- One of two bushes that guide a height gauge's slider on its second column. This column only stops the slider from swinging; another column, 33 mm away, locates it.
- Datum: the slider's flat lower face, 21 mm across at this point.
- Slider: an 18 mm bore runs 12.5 mm up from that face.
- Column: hard-chromed steel, 14.98 mm finished diameter, lightly oiled. A rack runs along its side toward the locating column, cut in a flat 7 mm from the axis; the bush slides over it. The bush must not fight the locating column.
- Lower stop: a steel ring, 18 mm outside, lies round the column's foot. At zero reading its top is 13 mm below the datum, and the slider must still reach zero.
- With the scriber removed, the bush lands on this ring. The handwheel hangs 7.5 mm below the datum and must not touch the base, whose top is 2 mm below the ring's.
- Side load: up to 60 N. Quantity: 3,000 a year.

Phosphor bronze runs well on hard chrome with little oil, and the piece is round throughout, so it is turned from bar. The outside is nickelled where it shows.

The bore is 15.03 mm. That leaves 0.05 mm of play, enough that small errors in column spacing do not bind the slider. Over the 19.5 mm length, 60 N gives only 60 / (15 x 19.5) = 0.2 MPa.

The upper 12 mm is 17.95 mm across. The 0.05 mm gap in the slider is for adhesive, so the bush can cure while it sits on the column and takes its line from it.

The collar's length is set from both sides. It must exceed 5.5 mm to keep the wheel off the base, and stay under 13 mm to let the scriber reach zero. At 7.5 mm the wheel stops 2 mm above the base, and 5.5 mm of travel remains below zero.

CAD program (build123d, mm):

```python
"""Steady bush, drawn upside down: z = 0 is the slider's lower face, and the collar, which hangs below it, points to +z."""

from build123d import *

BOND = 0.05
EDGE = 0.2
COLUMN_D = 15
BUSH_D = 18
BUSH_L = 12
COLLAR_D = 21
LOWER_COLLAR = 7.5
STEADY_BORE = COLUMN_D + 0.03  # the second column only keeps the slider from swinging


def length(steps):
    return sum(l for _, l in steps)


def flank(steps, start=0, edge=EDGE):
    """The (radius, z) corners of a stepped round piece, its outer edges chamfered."""
    radii, z, points = [0, *(d / 2 for d, _ in steps), 0], start, []
    for before, r, after, (_, l) in zip(radii, radii[1:], radii[2:], steps):
        points += [(r - edge, z), (r, z + edge)] if r - before > edge else [(r, z)]
        z += l
        points += [(r, z - edge), (r - edge, z)] if r - after > edge else [(r, z)]
    return points


def section(points, plane=Plane.XZ):
    with BuildSketch(plane) as sketch:
        with BuildLine():
            Polyline(points, close=True)
        make_face()
    return sketch.sketch


def stepped(steps, start=0, edge=EDGE):
    return section([(0, start), *flank(steps, start, edge), (0, start + length(steps))])


def bush_steps(collar, d=COLLAR_D):
    return [(BUSH_D - BOND, BUSH_L), (d, collar)]


steps = bush_steps(LOWER_COLLAR)
bore = STEADY_BORE
start = -BUSH_L
edge = 0.5

with BuildPart() as part:
    revolve(stepped(steps, start, edge), Axis.Z)
    Hole(bore / 2)

result = part.part
```
